- Seals the lid of a small electrical box against coolant splash. The lid is opened now and then for service.
- Datum: centre of the box's mouth, y up. The rim is flat, 88 x 73 outside; its two upper corners have 3 mm radii, the two lower ones are square. The lid is 88 x 73 with 3 mm radii at all four corners.
- The rim is 6 wide; in the corners it fills out by 5.5 x 45° round the screws.
- Screws: M3 at x ±39, y ±31.5.
- On each screw sits a steel stop ring, 6 across and 1 thick, so lid and rim close to a gap of exactly 1 mm.
- The box's inside must stay reachable through the mouth.
- 200 a year.

The stop rings fix the gap at 1 mm whatever the screws' torque, so the seal only has to be thicker than that and soft. I take closed-cell silicone foam, 1.5 thick: the lid squeezes it by a third. Closed cells keep water from soaking through, and the foam springs back when the lid is opened.

It is one closed frame, cut by laser, so there are no joints to leak and no tool to pay for.

The outline follows the lid, 88 x 73, with a 76 x 61 opening. A plain 6 mm frame would be broken by the 6 mm holes for the stop rings, because they reach past its inner edge. The opening's corners are therefore cut off by 5.5, which leaves about 2 mm of foam on both sides of each hole.

The part in build123d (millimetres):

```python
"""Lid gasket."""

from build123d import *

BOX_W = 88
BOX_H = 73
BOX_T = 1.5
FRAME_W = 6
FRAME_GUSSET = 5.5
GASKET_T = 1.5
LID_SHIM = 6
LID_SCREWS = [(u * (BOX_W / 2 - 5), v * (BOX_H / 2 - 5)) for u in (-1, 1) for v in (-1, 1)]


def flat_panel(w, h, corner, t, screws, d):
    with BuildPart() as panel:
        with BuildSketch():
            RectangleRounded(w, h, corner)
            with Locations(*screws):
                Circle(d / 2, mode=Mode.SUBTRACT)
        extrude(amount=t)
    return panel.part


inset = 0
t = GASKET_T
hole = LID_SHIM

with BuildPart() as frame:
    add(flat_panel(BOX_W - 2 * inset, BOX_H - 2 * inset, 2 * BOX_T - inset, t, LID_SCREWS, hole))
    with BuildSketch() as opening:
        Rectangle(BOX_W - 2 * FRAME_W, BOX_H - 2 * FRAME_W)
        chamfer(opening.vertices(), FRAME_GUSSET)
    extrude(amount=t, mode=Mode.SUBTRACT)

result = frame.part
```
